Each time a mobile robot docks, spring contacts grip two of these blades and charge it with 25 A at 55 V. The contacts need a flat section of 36 × 8 mm that stands at least 12 mm out from the robot's cover. The blade's back rests on the floor of an insulator's pocket, 50 × 17 mm and 9 mm deep from the cover's face. From behind, two M4 screws come through the insulator 10 mm either side of the middle and reach 8.5 mm past the pocket's floor; the lead's post, with an M4 stud 6 mm long, comes in between them. Docking may be slightly off to the side. With 200 robots a year, 400 blades are needed.

The blade needs a clean contact face and threads that don't strip, so I mill it from brass C360 bar, which conducts well and cuts easily. At 25 A over 36 × 8 mm the current density is below 0.1 A/mm², so the dock's grip sets the section, not heat.

The length is 26 mm: 9 mm behind the cover's face and 17 mm in front of it. The two front corners have 3 mm chamfers, which guide the blade in when the robot arrives a little to one side.

All fixings go into the back, so that the contact faces stay whole. Three M4 threads, 12 mm deep, lie in a row 10 mm apart. The outer two take the screws, and two of them keep the blade from twisting. The middle one takes the lead's post directly, so the current doesn't depend on a steel screw. Tumbling takes off the burrs that would scrape the dock's contacts. The brass stays bare.

The model, in FreeCAD:

```python
"""Charging blade."""

import FreeCAD as App
import Part
from FreeCAD import Vector

PITCH = {3: 0.5, 4: 0.7, 5: 0.8, 6: 1, 8: 1.25}
BLADE_THREAD = (4, 12)
BLADE_W, BLADE_T, BLADE_L, BLADE_NOSE = 36, 8, 26, 3
BLADE_SCREWS = 20
BLADE_TAPS = (-BLADE_SCREWS / 2, 0, BLADE_SCREWS / 2)


def peg(d, length, start, way):
    return Part.makeCylinder(d / 2, length, start, way)


def blind(d, depth, start, way):
    """A drilled hole that ends in the drill's point."""
    point = Part.makeCone(d / 2, 0, 0.3 * d, start + way * depth, way)
    return peg(d, depth, start, way).fuse(point)


def tapped(m, depth, start, way):
    """A blind thread, drilled three pitches deeper."""
    drilled = blind(m - PITCH[m], depth + 3 * PITCH[m], start, way)
    return peg(m, depth, start, way).fuse(drilled)


def blade_outline():
    x = BLADE_W / 2
    points = [
        Vector(-x, 0, 0),
        Vector(x, 0, 0),
        Vector(x, BLADE_L - BLADE_NOSE, 0),
        Vector(x - BLADE_NOSE, BLADE_L, 0),
        Vector(-x + BLADE_NOSE, BLADE_L, 0),
        Vector(-x, BLADE_L - BLADE_NOSE, 0),
    ]
    return Part.Face(Part.makePolygon(points + points[:1]))


part = blade_outline().extrude(Vector(0, 0, BLADE_T))
for x in BLADE_TAPS:
    part = part.cut(tapped(*BLADE_THREAD, Vector(x, 0, BLADE_T / 2), Vector(0, 1, 0)))

result = part.removeSplitter()
Part.show(result)
```
